A hand-tilted hinge in a toy quadcopter is laid into open half-bearings from above. I need the part that closes it, keeps a sprung roller in, and stops the hinge upright.

Datum: hinge axis on the centre plane, y aft, z up, in mm. The parting face is z 0.
- Shaft: 3.2 diameter, in bearings from x ±4.3 to ±5.6, with a 3.8 collar between them.
- Two stop lugs, 3.3 radius, between x ±2.85 and ±4.15. Upright, they point aft, upper faces at z 0.9. A child pushing the ducts puts 64 mN m on them.
- Cam: 3 wide on the centre, reaching 3.8 from the axis.
- Roller: 1.5 x 5, travelling from y 3.3 to 4.6. Spring behind it: 2.2 diameter, ending at y 10.05.
- Screws, 1.4: (±2.75, 7.1).
- The cover's ceiling falls from z 4.65 at y 2.1 to z 3.15 at y 7.7 and z 1.75 at y 11. Beyond x ±2.8 to ±3 it slopes down to either side: to z 2.9 at x ±5.75 where y is 2.1, and to z 2.0 at x ±4.65 where y is 8.
- Housing under the parting face: from y -2.7 to y 11, 11.1 wide at the bearings and 4.1 at the tail.

Yearly quantity: 100,000.

The hard load is the upright stop: 64 mN m on lugs of 3.3 mm radius is at least 19 N upward, ahead of the two screws. The part therefore works as a lever and has to be stiff in little height.

I mould it in acetal, which is strong in small sections and slides well on the shaft. It is 3 mm deep over the hinge. The screws clamp 1.1 mm seats, and between them a hood runs on over the spring to the tail. That hood is the beam that carries the stop's load past the screws. Its top slopes down to 1.6 mm to stay under the cover.

The underside is hollowed for shaft, collar, cam, roller and spring, all open downward, so the mould's core forms them in one pull. The rooms for collar and cam run right through the top, because the upright cam stands about 0.3 mm above it. The roller's lane has a rounded end, which leaves material under the screw seats.

CAD program (build123d, mm):

```python
"""Hinge retainer. Caps both hinge saddles, shuts roller and spring in, and stops the carrier upright.

Drawn in the craft's frame: the hinge axis lies at y 12.7, z 24.7. The saddles are the half-bearings, in the chassis; the canopy is the cover.
"""

from build123d import *

SHAFT_Y, SHAFT_Z, SHAFT_D = 12.7, 24.7, 3.2  # cross shaft of each pair of ducts; the rear one is the hinge
RIB_DRAFT = 0.6
SADDLE_X, SADDLE_T, SADDLE_L, HINGE_PLAY = 4.3, 1.3, 5.4, 0.25
COLLAR_D = 3.8
STOP_R = 3.3
STOP_FRONT = 1.5
STOP_BACK = 0.9
CAM_W = 3
ROLLER_D, ROLLER_L, ROLLER_PLAY = 1.5, 5, 0.15
TRACK_W = 0.9  # in the chassis only: the roller runs there on two tracks, between the cam's pit and the lugs' rooms
ROLLER_REST = 3.3
ROLLER_CREST = 4.6
SPRING_OD = 2.2
SPRING_FITTED = 6
SPRING_Y = SHAFT_Y + ROLLER_REST + ROLLER_D / 2
SPRING_END, SPRING_BORE = SPRING_Y + SPRING_FITTED, SPRING_OD + 0.2
HOUSING_PLAN = [(SADDLE_X + SADDLE_T, SHAFT_Y - SADDLE_L / 2), (SADDLE_X + SADDLE_T, SHAFT_Y + 2.5), (4.6, 17.2), (4.1, 20.4), (3.3, 21.5), (2.1, 21.9), (2.1, SPRING_END + 0.95)]
RETAINER_T, RETAINER_H, RETAINER_STEP, RETAINER_SCREW = 1.1, 3, 18.9, (2.75, 19.8)  # under its screws; over the roller, as far aft as the step
RETAINER_CHAMFER, HOOD_KNEE, HOOD_TAIL_H = (0.9, 1.4), 20.4, 1.6  # its flanks and the hood over the spring fall away under the canopy
CANOPY_Z = 21
SPINE_X = SADDLE_X + SADDLE_T / 2
CLEAR_D = 1.6
SCREW_HEAD_D = 2.7
LOW = (Align.CENTER, Align.CENTER, Align.MIN)


def both_sides(half):
    """A plan outline from its left half, bow first."""
    return [*half, *((-x, y) for x, y in reversed(half))]


def pair(at):
    return [(at[0], at[1]), (-at[0], at[1])]


def anticlockwise(points):
    turn = sum(a[0] * b[1] - a[1] * b[0] for a, b in zip(points, [*points[1:], points[0]]))
    return list(points) if turn > 0 else list(points)[::-1]


def outline(points, plane=Plane.XY, corner=0):
    """A flat face through the points, facing along the plane's normal."""
    with BuildSketch(plane) as sketch:
        Polygon(*anticlockwise(points), align=None)
        if corner:
            fillet(sketch.vertices(), corner)
    return sketch.sketch


def shaft_plane(end):
    return Plane((0, end * SHAFT_Y, SHAFT_Z), x_dir=(0, 1, 0), z_dir=(1, 0, 0))


def across(y):
    return Plane((0, y, 0), x_dir=(1, 0, 0), z_dir=(0, -1, 0))


def hinge_rooms(up):
    """What cam, lugs, roller and spring need in the chassis (up is -1) or in the retainer (1)."""
    pit, lane, front = CAM_W / 2 + 0.2, ROLLER_L / 2 + ROLLER_PLAY, SHAFT_Y - (STOP_FRONT if up < 0 else SADDLE_L)
    collar, lug, tooth, rear = (SHAFT_Y + radius + 0.3 for radius in (COLLAR_D / 2, STOP_R, ROLLER_CREST - ROLLER_D / 2, ROLLER_CREST + ROLLER_D / 2 - 0.15))
    beside = [(SADDLE_X, lug), (pit + TRACK_W, lug), (pit + TRACK_W, collar)] if up < 0 else [(SADDLE_X, collar)]
    with BuildPart() as part:
        extrude(outline(both_sides([(SADDLE_X, front), *beside, (pit, collar), (pit, tooth)]), Plane.XY.offset(SHAFT_Z)), up * (SHAFT_Z - CANOPY_Z), taper=RIB_DRAFT)
        with BuildPart():  # the roller's lane; in the retainer its end is round, which leaves a web under the screws' seats
            extrude(outline(both_sides([(lane, SHAFT_Y), (lane, rear)]), Plane.XY.offset(SHAFT_Z)), up * (ROLLER_D + ROLLER_PLAY) / 2)
            if up > 0:
                fillet(edges().group_by(Axis.Y)[-1].sort_by(Axis.Z)[-1], ROLLER_D / 2)
        if up > 0:
            extrude(outline(both_sides([(SADDLE_X, SHAFT_Y), (SADDLE_X, lug)]), Plane.XY.offset(SHAFT_Z)), STOP_BACK)
        with BuildSketch(across(SPRING_END)):
            with Locations((0, SHAFT_Z)):
                Circle(SPRING_BORE / 2)
        extrude(amount=SPRING_END - SPRING_Y + 1)
        with BuildSketch(shaft_plane(1)):
            Circle((SHAFT_D + HINGE_PLAY) / 2)
        extrude(amount=SADDLE_X + SADDLE_T + 0.2, both=True)
    return part.part


plan = outline(both_sides(HOUSING_PLAN), Plane.XY.offset(SHAFT_Z))
with BuildPart() as part:
    extrude(plan, RETAINER_H)
    chamfer(edges().group_by(Axis.Z)[-1].filter_by(lambda edge: abs(edge.center().X) > SADDLE_X), *RETAINER_CHAMFER, reference=faces().sort_by(Axis.Z)[-1])
    with Locations((0, RETAINER_STEP, SHAFT_Z + RETAINER_T)):
        Box(4 * SADDLE_X, SHAFT_Y, RETAINER_H, align=(Align.CENTER, Align.MIN, Align.MIN), mode=Mode.SUBTRACT)
    half, tail = HOUSING_PLAN[-1]
    hood = [(RETAINER_STEP, 0), (RETAINER_STEP, RETAINER_H), (HOOD_KNEE, RETAINER_H), (tail, HOOD_TAIL_H), (tail, 0)]
    extrude(outline([(y, SHAFT_Z + high) for y, high in hood], Plane.YZ), half, both=True)  # the hood is the beam that takes the caps' and the stop's load past the screws to the tail
    for side in (1, -1):
        with BuildPart():  # cap
            with BuildSketch(shaft_plane(1).offset(side * SPINE_X)):
                Circle(SADDLE_L / 2 - 0.05)
                split(bisect_by=Plane.XZ, keep=Keep.BOTTOM)
            extrude(amount=SADDLE_T / 2, both=True)
            chamfer(edges().filter_by(GeomType.CIRCLE).sort_by(Axis.X)[-1 if side > 0 else 0], 0.3)  # clear of the canopy
    add(hinge_rooms(1), mode=Mode.SUBTRACT)
    with Locations(*((x, y, SHAFT_Z + RETAINER_T) for x, y in pair(RETAINER_SCREW))):
        Cylinder(CLEAR_D / 2, 4, mode=Mode.SUBTRACT)
        Cylinder(SCREW_HEAD_D / 2 + 0.08, RETAINER_H, align=LOW, mode=Mode.SUBTRACT)

result = part.part
```
